Six magnet arcs, 13 mm across and 9 mm long, need an outer return path that slides in a 16 mm bore and dips into a fixed steel pole. Measured from the piston's front end:

- The arcs lie from 0.35 to 9.35 mm, and are bonded in.
- When holding, the front 3.7 mm is inside the pole's 14.9 mm bore and has to pass flux to it. Sideways wander is up to 0.2 mm.
- A soft ring, 14.9 mm inside, stops the piston. It must be met at 4.9 mm.
- Behind that stop, as far forward as possible, a split guide ring must sit. It is 14.3 mm inside, 15.9 mm outside and 1.5 mm wide.
- The seal holder's pilot, 13.05 mm across, enters from 9.35 to 10.15 mm, where its shoulder begins.

The stop can take 181 N. Only the guide rings may touch the bore. Grease, -10 to 60 °C, 3,000 pieces a year.

The sleeve is part of the magnetic circuit, so I turn it from low-carbon 11SMnPb30 and plate it with 5 µm of nickel.

A bore of 13.1 mm gives the adhesive 0.1 mm on the diameter and fits the holder's pilot. The nose is 14.3 mm across, so it runs 0.3 mm from the pole, more than its wander. That leaves a wall of 0.6 mm, the least anywhere.

At 4.9 mm the outside steps up to 15.75 mm, and this shoulder meets the soft stop. The guide ring's groove starts 0.6 mm behind it, 14.3 mm across and 1.6 mm wide. The stop load passes through the wall under the groove: 181 N on 25.8 mm² is 7 MPa. When centred, the body is 0.125 mm from the cylinder, inside the guide ring's 15.9 mm.

With walls this thin the order of cutting counts. The outside and groove are turned while the bar is still solid, and the bore follows in the same chucking.

The part in CadQuery (millimetres):

```python
"""Sleeve."""

import cadquery as cq

BORE = 16
LEAD = 0.3  # lead-in chamfer
THIN_EDGE = 0.15  # broken edge
BOND = 0.1  # room for adhesive, on the diameter
AIR_GAP = 0.2  # nominal, between the workpiece and the fixed pole
POLE_H = 6.35
JOINING_T = 2.15
DAMPER_T = 1.2
PROUD = 0.5  # metal is so far from metal when a damper touches; full thrust takes 0.2 of it
MAGNET_D = 13
MAGNET_L = 9
MAGNET_Z = 0.35
PISTON_D, NOSE_D, PILOT_H = 15.75, 14.3, 0.8
WEAR_GROOVE_W = 1.6
WEAR_LAND = 0.6
CORE_L = MAGNET_Z + MAGNET_L
SLEEVE_L = CORE_L + PILOT_H
SLEEVE_BORE = MAGNET_D + BOND
POLE_TOP = AIR_GAP + POLE_H
HOLDING_AT = AIR_GAP + JOINING_T + PROUD
NOSE_L = POLE_TOP + DAMPER_T - HOLDING_AT
FRONT_WEAR_Z = NOSE_L + WEAR_LAND


def half_section(*points):
    """The sketch of a round piece, from (diameter, z) corners."""
    return cq.Workplane("XZ").polyline([(d / 2, z) for d, z in points]).close()


def band(inner, outer, z, width):
    """The section of a plain ring or groove."""
    return half_section((inner, z), (outer, z), (outer, z + width), (inner, z + width))


def rim(part, d, z):
    """The round edge of that diameter at that height."""
    return (
        part.edges("%CIRCLE")
        .filter(lambda e: abs(2 * e.radius() - d) < 1e-4 and abs(e.Center().z - z) < 1e-4)
        .vals()
    )


sleeve = half_section(
    (SLEEVE_BORE, 0),
    (NOSE_D, 0),
    (NOSE_D, NOSE_L),
    (PISTON_D, NOSE_L),
    (PISTON_D, SLEEVE_L),
    (SLEEVE_BORE, SLEEVE_L),
).revolve(360, (0, 0, 0), (0, 1, 0))
sleeve = sleeve.cut(band(NOSE_D, BORE, FRONT_WEAR_Z, WEAR_GROOVE_W).revolve(360, (0, 0, 0), (0, 1, 0)))
sleeve = sleeve.newObject(rim(sleeve, SLEEVE_BORE, SLEEVE_L)).chamfer(LEAD)
sleeve = sleeve.newObject(
    rim(sleeve, NOSE_D, 0) + rim(sleeve, SLEEVE_BORE, 0) + rim(sleeve, PISTON_D, SLEEVE_L)
).chamfer(THIN_EDGE)

result = sleeve
```
